- Cushions both end stops of a robot's elbow joint, between a fixed steel block and the moving elbow.
- Datum: the elbow axis, x toward the inside of the bend, z away from the shoulder. The block stands 13 mm out of the arm's side. Its four corners have 1.5 mm radii about (−2.5, −51.1), (−2.5, −60.5), (23.0, −64.0) and (18.5, −51.8).
- Folded, at 160.1°, the elbow's flat lies parallel to the block's slanting end, 5 mm off it and about 63 mm from the axis. It must be free at 160° and may go 2.3 mm further.
- Stretched, at 0°, a rounded corner of the elbow stands 5 mm off the block's other end and must be free.
- In between, the elbow's round barrel, 46 mm in radius about the axis, turns past the block's upper long side and must stay free.
- Crash: about 5 J. Peak torque: 54 N m.
- Up to 60 °C, some grease.
- 1,500 a year.

Two loose pads would each hang on one small glued face. I make a single sleeve that goes round the whole block, so every blow presses it against steel and the bond only keeps it from sliding off.

Stopping 5 J in 2.3 mm means 2.2 kN on average, which calls for hard urethane, 55 Shore D, injection moulded. The peak motor torque adds only 54 / 0.063 = 0.86 kN.

The working walls follow from the gaps: 5 mm at the folded end, where the face lies flat on the elbow, and 4.5 mm at the stretched end, which leaves the corner free at 0°. The long sides carry nothing and are only 1 to 2 mm thick. The sleeve is 13 mm high like the block, with 0.6° of draft inside and out, and its outer rim is rounded by 0.6 mm. What it really absorbs must be tested.

The part in build123d (millimetres):

```python
"""Stop pad.

The origin lies on the shoulder axis, so the brief's datum, the elbow axis, is at x = 0, z = 230.
y runs along the elbow axis: the arm's side is at y = 36, and the sleeve stands out from it to y = 23.
"""

import math
from functools import cache
from build123d import *

UPPER_ARM = 230
RANGE = {"J1": (-240, 240), "J2": (-120, 120), "J3": (0, 160), "J4": (-200, 200), "J5": (-120, 120), "J6": (-360, 360)}  # kept by the controller
DRAFT = 1.2  # degrees, where no taper is given; this sleeve has 0.6
WAYS = {"+X": (1, 0, 0), "-X": (-1, 0, 0), "+Y": (0, 1, 0), "-Y": (0, -1, 0), "+Z": (0, 0, 1), "-Z": (0, 0, -1)}


def polar(r, degrees, centre=(0, 0)):
    return centre[0] + r * math.cos(math.radians(degrees)), centre[1] + r * math.sin(math.radians(degrees))


J3_AT = (0, UPPER_ARM)
CHEEK_IN = 36
J3_STOP, J3_STOP_FACE, STOP_WALL = RANGE["J3"][1] + 0.1, -6.3, 5  # the folded end: its angle, the elbow's face in the elbow's frame, the pad's wall


def under_elbow(depth, lever, r):
    """A corner that lies `depth` before the elbow's face at the folded stop."""
    return *polar(lever, 90 - J3_STOP, polar(J3_STOP_FACE + depth + r, -J3_STOP, J3_AT)), r


STOP_TOP = 23
STOP_NOSE = [under_elbow(STOP_WALL, 68, 1.5), under_elbow(STOP_WALL, 55, 1.5), (-2.5, 178.9, 1.5), (-2.5, 169.5, 1.5)]
STOP_PAD = [under_elbow(STOP_WALL, 70.5, 1.5), under_elbow(0, 70.5, 1.5), under_elbow(0, 56, 3), (-5.5, 179.4, 3), (-5.5, 170, 3)]


def point(way, level, spot):
    """A point on the face across `way` at `level`; spot gives its other two coordinates in the order x, y, z."""
    p = list(spot[:2])
    p.insert("XYZ".index(way[-1]), level)
    return tuple(p)


def facing(way, level=0, spot=(0, 0)):
    return Plane(point(way, level, spot), x_dir=(0, 1, 0) if "X" in way else (1, 0, 0), z_dir=WAYS[way])


def outline(circles, inset=0.0, way="+Z"):
    """The sketch of an outline, for a plane that faces `way`."""
    if way in ("+Y", "-Z", "-X"):
        circles = [(u, -v, r) for u, v, r in reversed(circles)]
    circles = [(Vector(u, v), r - inset) for u, v, r in circles]
    with BuildSketch(mode=Mode.PRIVATE) as sketch:
        if len(circles) == 1:
            with Locations(circles[0][0]):
                Circle(circles[0][1])
        else:
            pairs = list(zip(circles, circles[1:] + circles[:1]))
            normals = [math.degrees(math.atan2((b - a).Y, (b - a).X) - math.acos((ra - rb) / (b - a).length)) for (a, ra), (b, rb) in pairs]
            with BuildLine():
                for k, ((a, ra), (b, rb)) in enumerate(pairs):
                    first, last = normals[k - 1], normals[k]
                    sweep_angle = (last - first) % 360 if ra > 0 else -((first - last) % 360)
                    ThreePointArc(*(a + polar(ra, first + sweep_angle * t) for t in (0, 0.5, 1)))
                    Line(a + polar(ra, last), b + polar(rb, last))
            make_face()
    face = sketch.face()
    return face if face.normal_at().Z > 0 else -face


def pad(circles, start, end, axis="Y", inset=0.0, taper=DRAFT, edge=0.0, mode=Mode.ADD):
    """Extrudes an outline along an axis from start to end (or to two ends), narrowing by the draft; edge rounds the end."""
    halves = []
    for stop in end if isinstance(end, tuple) else (end,):
        way = ("+" if stop > start else "-") + axis
        with BuildPart(mode=Mode.PRIVATE) as half:
            extrude(outline(circles, inset, way), abs(stop - start))
            if taper:
                draft([f for f in half.faces() if abs(f.normal_at().Z) < 0.5], Plane.XY, taper)
            if edge:
                fillet(half.faces().sort_by(Axis.Z)[-1].edges(), edge)
        halves.append(half.solid().moved(facing(way, start).location))
    add(halves[0].fuse(*halves[1:]) if halves[1:] else halves[0], mode=mode)


def pocket(circles, start, end, axis="Y", **more):
    pad(circles, start, end, axis, mode=Mode.SUBTRACT, **more)


@cache
def stop_pad_block():
    with BuildPart() as stop:
        pad(STOP_PAD, CHEEK_IN, STOP_TOP, taper=0.6, edge=0.6)
    return stop.part


with BuildPart() as stop:
    add(stop_pad_block())
    pocket(STOP_NOSE, CHEEK_IN, STOP_TOP, taper=-0.6)

result = stop.part
```
